- Right-hand outer wall of the base of a wafer rinsing machine. y runs back from the wall's front plane, z up from the floor.
- Stands flat on two 25 mm square posts with M5 threads at y 185.5 and 735.5, each at z 180, 450 and 700.
- A deck strip, 12 thick and 523 long (y 199 to 722, top at z 773), reaches 3 mm past the posts' outer face and is joined to the wall.
- Covers the front panel's edge: its face is at y 12 down to z 374, then slopes to y 73 at z 112. Bottom pan's underside z 75; back panel's rear face y 760.
- Holds an M5 screw, head inward, at y 46, z 600. It stops the unlatched front panel tipping.
- A key must reach hood screws from outside at y 228 and 568, z 779.
- Up to 20 mm of room outside the posts.
- Splashes of DI water and dilute peroxide. 150 a year.

The wall carries little but must stand water and peroxide, so it is 12 mm polypropylene sheet, routed to outline with its inner face up. Everything is then cut from that side.

The outline keeps about 12 mm ahead of the front panel and follows its slope to the toe. Its top is at z 782, 9 mm above the deck, which hides the deck's edge but also covers the hood screws. Two notches, 8 wide and 7 deep, let the key through.

A groove 3 deep locates the deck strip for welding and leaves 9 mm of wall. Its straight part is 525 long, so the strip's square ends fit without squaring the cutter's round ends, and those ends lie behind the posts.

Six 5.5 holes take the post screws. The hook screw's M5 thread is blind, 7.5 deep in a 9 mm hole, so nothing shows outside.

CAD program (CadQuery, mm):

```python
"""Right base side."""

import cadquery as cq

PITCH = {3: 0.5, 4: 0.7, 5: 0.8, 6: 1, 8: 1.25, 10: 1.5, 12: 1.75}
CLEAR = {3: 3.4, 4: 4.5, 5: 5.5, 6: 6.6, 8: 9, 12: 12.5, 16: 16.5, 20: 20.5, 25: 25.5, 30: 30.5}
CORE = {size: round(size - pitch, 1) for size, pitch in PITCH.items()}  # tap drills
PP = 12
REBATE = 3  # depth of the rebates and grooves that locate the PP panels for welding
HEAD_Y = (154, 128)  # upper, lower rinsing head: the y from which its hood screws are placed
HEAD_Z = (1302, 773)  # undersides of both heads; the lower one stands on the deck
TUBE = 25
FRONT_POST_Y = 185.5
REAR_POST_Y = 735.5
FRAME_BOTTOM = 87
DECK_Z = HEAD_Z[1]
FRAME_BACK = REAR_POST_Y + TUBE / 2
SIDE_RAIL_L, FRAME_MID = REAR_POST_Y - FRONT_POST_Y - TUBE, (FRONT_POST_Y + REAR_POST_Y) / 2
SIDE_SCREW_Z = (180, 450, 700)
BASE_DEPTH = FRAME_BACK + PP
BASE_BOTTOM, BASE_TOP, BASE_CORNER_R = FRAME_BOTTOM - PP, 782, 14
SIDE_TOE_Y = 63
KNEE_R = 30
PANEL_Y = 12
KNEE_Z = 374
HOOK_Y = 22
HOOK_Z = 600
HOOK_THREAD_L, HOOK_CORE_L = 7.5, 9  # the drill's point stays 1.7 under the side's outer face
KEY_NOTCH = 8
KICK_Z = FRAME_BOTTOM + TUBE
HOOD_SCREW_Y = (100, 440)


def make_right_base_side():
    """Grooved inside for the deck strip; the groove's ends lie behind the posts. z = 0 is the wall's lower edge, 75 above the floor."""
    top = BASE_TOP - BASE_BOTTOM
    knee = KNEE_Z - BASE_BOTTOM
    hook = [(PANEL_Y + PP + HOOK_Y, HOOK_Z - BASE_BOTTOM)]

    # Sketched on the inner face, with the outer face towards +X
    side = (
        cq.Workplane("YZ", origin=(-PP / 2, 0, 0))
        .polyline([
            (SIDE_TOE_Y, 0),
            (BASE_DEPTH, 0),
            (BASE_DEPTH, top),
            (0, top),
            (0, knee),
            (SIDE_TOE_Y, KICK_Z - PP - BASE_BOTTOM),
        ])
        .close()
        .extrude(PP)
    )
    side = side.edges(cq.selectors.NearestToPointSelector((0, 0, top))).fillet(BASE_CORNER_R)
    side = side.edges(cq.selectors.NearestToPointSelector((0, 0, knee))).fillet(KNEE_R)

    return (
        side
        .pushPoints([(y, z - BASE_BOTTOM) for y in (FRONT_POST_Y, REAR_POST_Y) for z in SIDE_SCREW_Z])
        .circle(CLEAR[5] / 2)
        .cutBlind(PP)
        .pushPoints([(FRAME_MID, DECK_Z - PP / 2 - BASE_BOTTOM)])
        .slot2D(SIDE_RAIL_L + PP, PP)
        .cutBlind(REBATE)
        .pushPoints([(HEAD_Y[1] + y, top) for y in HOOD_SCREW_Y])
        .slot2D(2 * (BASE_TOP - DECK_Z) - PP + KEY_NOTCH, KEY_NOTCH, 90)
        .cutBlind(PP)
        .pushPoints(hook)
        .circle(5 / 2)
        .cutBlind(HOOK_THREAD_L)
        .pushPoints(hook)
        .circle(CORE[5] / 2)
        .cutBlind(HOOK_CORE_L)
    )


result = make_right_base_side()
```
